A mower's lift-out battery has a case, 175 × 188 in plan. Its four sides are to be made from as few pieces as possible, all alike. Heights run from the floor's upper face.

- Floor: 2 mm steel plate, 175 × 188, with corners rounded to 2.
- The padded cells need 186 inside across the 188 side.
- The lid drops in from above, its top at 264. M4 screws hold it at a height of 250, two in each side, 44 either side of that side's middle.
- The case slides into a cradle with 191 clear across the 188 side.
- The cells weigh 12 kg. The case is lifted by its lid, with jerks of 300 N.
- Carried by hand, splashed by rain.
- 300 cases a year.

The padding inside and the case's width of 188 mm leave 1 mm for each wall, so it is 1 mm DC01. That is enough: a 300 N jerk over eight M4 screws puts 37 N on each, or 9 MPa on the edge of its hole.

Each piece is an L that makes one side and one end of the case, with a single right-angled bend. Two of them, one turned half round, close the box. That leaves two upright seams to weld where four flat sheets would have four, and there is only one blank to cut.

The walls are 260 mm high and stop 4 mm below the lid's top. The end flange is a little short, so it meets the other piece inside the outer size. Four 4.5 mm holes, two in each leg, take the lid's screws. The long edges are brushed to 0.3 mm, since the case is handled every day.

The part in build123d (millimetres):

```python
"""Battery wall."""

import math
from build123d import *

LEFT, RIGHT = SIDES = (-1, 1)
EDGE_BREAK, NOTCH_L = 0.3, 15  # on cut edges that a hand meets, except in short notches
CLEARANCE = {3: 3.2, 4: 4.5, 5: 5.5, 6: 7, 8: 9}  # holes for screws, ISO 273
BATTERY_L = 175
BATTERY_W = 188
BATTERY_TOP = 420
BATTERY_T = 1
BATTERY_LOW = 154
FLOOR_T = 2
LID_STEP = 4
LID_SCREW_DROP = 14
LID_SCREW_PITCH = 88


def outline(plane, *corners):
    """A sketch through corners (x, y), or (x, y, radius) where it is rounded."""
    with BuildSketch(plane) as sketch:
        Polygon(*[corner[:2] for corner in corners], align=None)
        for x, y, radius in (corner for corner in corners if len(corner) == 3):
            fillet(sketch.vertices().sort_by_distance((x, y, 0))[0], radius)
    return sketch.sketch


def fold(plane, a, b, angle, t, radius):
    """Adds a bend to the sheet that lies on plane, leaving to the left of its edge a-b; positive folds up.
    Gives the plane of the flange: x along the edge from its middle, y away from the bend."""
    a, b = plane.from_local_coords(a), plane.from_local_coords(b)
    up, way = plane.z_dir, (b - a).normalized()
    hinge = Axis(a + up * (t + radius if angle > 0 else -radius), way if angle > 0 else -way)
    revolve(Face(Wire.make_polygon([a, b, b + up * t, a + up * t])), hinge, abs(angle))
    middle = hinge.position + ((a + b) / 2 - hinge.position).rotate(Axis((0, 0, 0), hinge.direction), abs(angle))
    return Plane(middle, x_dir=way, z_dir=up.rotate(Axis((0, 0, 0), hinge.direction), abs(angle)))


def flange(plane, a, b, angle, t, radius, height, corner=0):
    """A bend and the rectangular flange after it; gives the flange's plane."""
    face, half, rounded = fold(plane, a, b, angle, t, radius), math.dist(a, b) / 2, (corner,) if corner else ()
    extrude(outline(face, (-half, 0), (half, 0), (half, height, *rounded), (-half, height, *rounded)), amount=t)
    return face


WALL_H = BATTERY_TOP - LID_STEP - BATTERY_LOW - FLOOR_T


def battery_wall_blank():
    """A side and an end of the case; y = 0 is the lower edge, and z points into the case."""
    t, screws = BATTERY_T, WALL_H + LID_STEP - LID_SCREW_DROP
    edge = BATTERY_L / 2 - 2 * t
    with BuildPart() as wall:
        extrude(outline(Plane.XY, (-BATTERY_L / 2, 0), (edge, 0), (edge, WALL_H), (-BATTERY_L / 2, WALL_H)), amount=t)
        flange(Plane.XY, (edge, WALL_H), (edge, 0), 90, t, t, BATTERY_W - 3 * t)
        with Locations(*[(s * LID_SCREW_PITCH / 2, screws, t) for s in SIDES]):
            Hole(CLEARANCE[4] / 2, t)
        with Locations(*[Plane((BATTERY_L / 2, screws, BATTERY_W / 2 + s * LID_SCREW_PITCH / 2), z_dir=(1, 0, 0)) for s in SIDES]):
            Hole(CLEARANCE[4] / 2, t)
    return wall.part


blank = battery_wall_blank()
t = BATTERY_T

cuts = blank.faces().filter_by(lambda face: math.isclose(face.area, t * (face.outer_wire().length / 2 - t), rel_tol=0.01))
burrs = []
for skin in blank.faces().filter_by(GeomType.PLANE) - cuts:
    plate = Solid.extrude(skin, skin.normal_at() * -t)
    rim = [edge for edge in skin.edges() if edge in cuts.edges() and edge.length > NOTCH_L and not edge.is_closed]
    burrs += (plate - plate.chamfer(EDGE_BREAK, None, rim)).solids() if rim else []
with BuildPart() as piece:
    add(blank)
    add(burrs, mode=Mode.SUBTRACT)

result = piece.part
```
